- The job: hold the end turns of a transformer's secondary away from the bobbin's flanges, where a surface path leads round the barrier film to the primary.
- At least 5.5 mm of creepage between the windings, and a 3 kV test.
- Underneath: the barrier, 0.4 mm thick and 48.4 x 50.8 mm outside with 10.7 mm corners. It is 44.8 mm high, the flanges' least spacing. The primary below it already stops 3 mm short of each flange. At the rear, the primary's leads and their 3 mm spacer lie under the barrier and push it out, so its middle is 1.5 mm behind the bobbin's axis.
- Alongside: 455 turns of wire, 0.704 mm over the enamel, in nine layers. They build 6.4 mm at the sides and 7.0 mm at front and rear.
- Outside: a 0.8 mm paper wrap, then core legs 64 mm apart, centred on the coil.
- The coil is varnished and baked at 105 °C.
- One at each end of the winding in 6,000 transformers a year, so 12,000.

Creepage sets the width. From the secondary, the path crosses this margin, goes round the 0.4 mm film and crosses the primary's 3 mm. At least 2.1 mm is needed here. I take 3 mm, which gives 3 + 0.4 + 3 = 6.4 mm and leaves something for uneven winding.

More width would cost copper room. Two 3 mm margins leave 38.8 mm, and a layer of 51 turns needs 35.9 mm. With 5 mm margins only 49 turns fit, so nine layers hold 441 and a tenth is needed. That adds 0.7 mm a side, where the wrapped coil has 0.6 mm to the core legs.

Each margin is insulating tape wound on the coil's own spindle before the wire. It needs no tool and follows the barrier's rounded outline.

It is built up level with the finished winding, 61.2 x 64.9 mm outside. If it stopped lower, the outer turns could slip over it to the flange and lose the creepage.

The part in CadQuery (millimetres):

```python
"""Secondary margin."""

import cadquery as cq

CORE_W = 96
TONGUE = CORE_W / 3
LAMINATION = 0.5
PACKET, LAYERS = 5 * LAMINATION, 12
STACK = PACKET * LAYERS
BOBBIN_WALL = 1.4
BORE_W, BORE_D = TONGUE + 0.4, STACK + 0.5
TUBE_W, TUBE_D, TUBE_R = BORE_W + 2 * BOBBIN_WALL, BORE_D + 2 * BOBBIN_WALL, 1.5
MARGIN = 3  # with the barrier, 6.4 of creepage between the windings
OVER_PRIMARY = 6.2  # 12 layers of 70 turns
OVER_BARRIER = OVER_PRIMARY + 0.4
OVER_SECONDARY = OVER_BARRIER + 6.4  # 9 layers of up to 51 turns
BULGE, ROUNDING = 1.1, 1.4  # the turns stand further out and run rounder outside the core
LEAD_ROOM = 3
inner = OVER_BARRIER
outer = OVER_SECONDARY
height = MARGIN
rear = LEAD_ROOM


def rounded_block(build):
    return (
        cq.Workplane("XY", origin=(0, rear / 2, 0))
        .box(TUBE_W + 2 * build, TUBE_D + 2 * BULGE * build + rear, height)
        .edges("|Z")
        .fillet(TUBE_R + ROUNDING * build)
    )


result = rounded_block(outer).cut(rounded_block(inner))
```
